- Keeps a 12 x 21 x 5 mm ball bearing in the open end of a round housing on a robot's wheel drive.
- Housing: 36 mm outside diameter; the bearing lies flush with its end face.
- Bearing: the outer ring reaches from 15.1 to 21 mm diameter, with a 0.3 mm edge chamfer. Only this ring may be touched.
- A turning collar of 14.5 mm passes through the middle and widens to 18 mm at 3 mm from the housing's face.
- Four M3 screws on a 28 mm circle pass into the housing, their heads on this part.
- Thrust: 54 N when the wheel slides sideways.
- 300 a year, indoors.

This is a flat ring under screws that are there anyway, so laser-cut 5052 does, with tumbled edges and no machining.

The bore is 19.5 mm. It overlaps the 21 mm outer ring by 0.75 mm, of which 0.45 mm bears once the ring's chamfer is taken off. That is enough for 54 N, and it leaves 2.5 mm round the turning collar.

At 2 mm thick it ends 1 mm short of the collar's wide part. The outside matches the housing's 36 mm. The four 3.4 mm holes then have 2.3 mm of metal outside and 2.5 mm inside, so the screw heads press close to the bearing's edge and the ring can hardly bend.

CAD program (CadQuery, mm):

```python
"""Bearing cap. Keeps the outer bearing in its seat, under the heads of the motor's screws."""

import cadquery as cq

PLATE = 2  # sheet thickness
CLEAR = {2: 2.4, 3: 3.4, 4: 4.5, 5: 5.5}  # clearance hole for each screw size
MOTOR_D = 36
MOTOR_PCD = 28
HOLDER_BORE = 19.5

cap = (
    cq.Workplane("XY")
    .circle(MOTOR_D / 2)
    .circle(HOLDER_BORE / 2)
    .polarArray(MOTOR_PCD / 2, 45, 360, 4)
    .circle(CLEAR[3] / 2)
    .extrude(PLATE)
)

result = cap
```
